The first gear of a small gearmotor sits on the motor's own shaft and turns at 9,600 rpm. Distances are from the motor's front face, in mm.

- Shaft: 2 diameter, knurled, 9.5 long. At its root a nose, 6 diameter, stands out 1.6.
- It drives a nylon crown gear with 24 teeth at 3:1. That gear's axis crosses the shaft's at right angles, 14.55 out. Its teeth lie 5.8 to 6.8 from that axis, with tips 1.7 and roots 2.7 below the shaft's axis. Its disc has a radius of 6.95.
- On the crown's axis sits a smaller gear of radius 2.9. A further gear passes 3.1 above the shaft's axis.
- Module 0.5, pressure angle 20°.
- Torque: about 3 mN m at stall. It must not slip or split.
- 10,000 a year.

Three to one against 24 teeth means 8 teeth, on a pitch circle of only 4 mm. With a 2 mm shaft through the middle, 0.5 mm of wall is left under the tooth roots. A press fit there could split it.

So grip and teeth are kept apart. A plain hub, 5.2 mm across and 4 mm long, is pressed on the knurl with 0.03 mm of interference. Under the free teeth the bore opens to 2.1 mm, so as not to squeeze.

The shaft's own 2 mm would fall short there: 2 mm on 2 mm leaves no play. A moulded bore strays by about 0.02 mm, and the knurl reaches in under the teeth, so the thin rim could still be squeezed. The 0.1 mm of play takes only 0.05 mm from the wall.

The piece lies from 2.4 to 10.0. The hub ends at 6.4, before the crown's disc begins at 7.6. The teeth go on to 10.0, past both edges of the crown's tooth ring, and stop 1.6 mm short of the smaller gear. Their tips reach 2.55 mm, 0.15 clear of the crown's roots. A shift of 0.3 module thickens the roots.

Acetal runs well against nylon. It is moulded, and gated on the hub's end, away from the teeth.

The model, in CadQuery:

```python
"""Pinion. Only the plain hub grips the shaft: the thin rim under the teeth carries no press fit.
z = 0 is the hub's end, 2.4 mm from the motor's front face; the teeth's free end points along +z, away from the motor."""

import math
import cadquery as cq

LIGHT_PRESS = 0.03
FREE_PLAY = 0.1  # on the diameter, under the free teeth: more than a moulded bore strays
MODULE, PRESSURE, BACKLASH = 0.5, 20, 0.1
PINION_TEETH = 8
PINION_FORM = (0.3, 0.8, 1.25, 0, 0.5)
PINION_L = 7.6
PINION_HUB_D = 5.2
PINION_HUB_L = 4
ROTOR_SHAFT_D = 2


def polar(r, angle):
    return r * math.cos(angle), r * math.sin(angle)


def involute(angle):
    return math.tan(angle) - angle


def half_tooth(teeth, form, r):
    """Half the angle that a tooth spans at radius r."""
    alpha, pitch_r, (shift, *_, share) = math.radians(PRESSURE), MODULE * teeth / 2, form
    thickness = MODULE * (math.pi / 2 + 2 * shift * math.tan(alpha)) - share * BACKLASH
    return thickness / (2 * pitch_r) + involute(alpha) - involute(math.acos(min(pitch_r * math.cos(alpha) / r, 1)))


def spur(teeth, form):
    """An involute wheel with one tooth on +x."""
    pitch_r, (shift, addendum, dedendum, *_) = MODULE * teeth / 2, form
    root, tip = pitch_r + MODULE * (shift - dedendum), pitch_r + MODULE * (shift + addendum)
    foot = max(root - 0.05, pitch_r * math.cos(math.radians(PRESSURE)))
    middle = (foot + tip) / 2
    at_foot, at_middle, at_tip = [half_tooth(teeth, form, r) for r in (foot, middle, tip)]
    pitch = 2 * math.pi / teeth
    wheel = cq.Workplane("XY").moveTo(*polar(root, -at_foot))
    for i in range(teeth):
        a = i * pitch
        wheel = (
            wheel.lineTo(*polar(foot, a - at_foot))
            .threePointArc(polar(middle, a - at_middle), polar(tip, a - at_tip))
            .lineTo(*polar(tip, a + at_tip))
            .threePointArc(polar(middle, a + at_middle), polar(foot, a + at_foot))
            .lineTo(*polar(root, a + at_foot))
            .threePointArc(polar(root, a + pitch / 2), polar(root, a + pitch - at_foot))
        )
    return wheel.close()


hub = cq.Workplane("XY").circle(PINION_HUB_D / 2).extrude(PINION_HUB_L)
press_bore = cq.Workplane("XY").circle((ROTOR_SHAFT_D - LIGHT_PRESS) / 2).extrude(PINION_HUB_L)
free_bore = cq.Workplane("XY", origin=(0, 0, PINION_HUB_L)).circle((ROTOR_SHAFT_D + FREE_PLAY) / 2).extrude(PINION_L)

pinion = (
    spur(PINION_TEETH, PINION_FORM)
    .extrude(PINION_L)
    .union(hub)
    .cut(press_bore)  # pressed on the shaft's knurl
    .cut(free_bore)  # clear of the knurl
)

result = pinion
```
